Design the inner half of the clamp that fixes a belt end to a linear carriage. The belt is HTD 3M, 12 mm wide, and pulls up to 90 N; six teeth must be held. The outer half presses on the belt's back and brings two M3 × 8 screws, 9.5 mm either side of the belt's centre line. Their tips end 3.15 mm past the belt's tooth-side face.

Take that face as datum. The fixed guide profile passes 4.05 mm behind it and must not be touched. The clamp sits in a carriage window 22 mm long and 26.4 mm wide with 2.2 mm corner radii, and must be able to slide at least 2.5 mm along it while the belt is tensioned. Dry indoor use. Each robot has four, so 400 a year.

The space behind the belt decides the thickness. At 3.3 mm the clamp stays 0.75 mm off the profile and gives the M3 screws about six turns of thread, so no nuts are needed.

I mill it from 6061-T6. The outline is 19 × 26 mm with 2.2 mm corners: 0.2 mm of play at each side of the window, and 3 mm of sliding along it for tension.

Six grooves at 3 mm pitch, 1.9 mm wide and 1.2 mm deep, take the teeth, so each tooth carries 90/6 = 15 N. The grooves are 13.9 mm long with round ends, as a 1.9 mm cutter leaves them, and the 12 mm belt lies clear of those ends. The material left under a groove is 2.1 mm. Between groove end and thread it is about 1.36 mm, since each screw stands midway between two grooves. The thinnest places are the lands: 1.1 mm between grooves and 1.05 mm outside the last ones.

CAD program (OpenSCAD, mm):

```openscad
// Belt clamp. The belt's tooth-side face, the datum, lies at y = -19.05; the guide profile is toward +Y, and the belt runs along X.

$fn = 96;

BELT_PITCH = 3;
BELT_W = 12;
CLAMP_GROOVES = 6;
PULLEY_R = 11.55;
GROOVE_W = 1.9;
GROOVE_DEPTH = 1.2;
PULLEY_Y = -7.5;
BELT_IN = PULLEY_Y - PULLEY_R;
WINDOW_W = 26.4;
ANCHOR_L = 19;
ANCHOR_SCREW_D = 3;
ANCHOR_SCREW_Z = 9.5;
ANCHOR_PLAY = 0.4;
CORNER_R = 2.2;
CLAMP_T = 3.3;
BOTH = [-1, 1];
eps = 0.01;

// Extrudes a profile from y toward +Y; its first coordinate is x and its second z.
module across_y(y, depth) {
    translate([0, y + depth, 0])
        rotate([90, 0, 0])
            linear_extrude(depth)
                children();
}

module rounded_rectangle(length, width, r) {
    offset(r)
        square([length - 2 * r, width - 2 * r], center = true);
}

module anchor_holes() {
    for (k = BOTH)
        translate([0, k * ANCHOR_SCREW_Z])
            circle(d = ANCHOR_SCREW_D);
}

// The teeth of a belt's end lie in these.
module tooth_grooves(x) {
    for (i = [0 : CLAMP_GROOVES - 1])
        translate([x + (i - (CLAMP_GROOVES - 1) / 2) * BELT_PITCH, 0])
            hull()
                for (k = BOTH)
                    translate([0, k * BELT_W / 2])
                        circle(d = GROOVE_W);
}

module clamp() {
    difference() {
        across_y(BELT_IN, CLAMP_T)
            difference() {
                rounded_rectangle(ANCHOR_L, WINDOW_W - ANCHOR_PLAY, CORNER_R);
                anchor_holes();
            }
        across_y(BELT_IN - eps, GROOVE_DEPTH + eps)
            tooth_grooves(0);
    }
}

clamp();
```
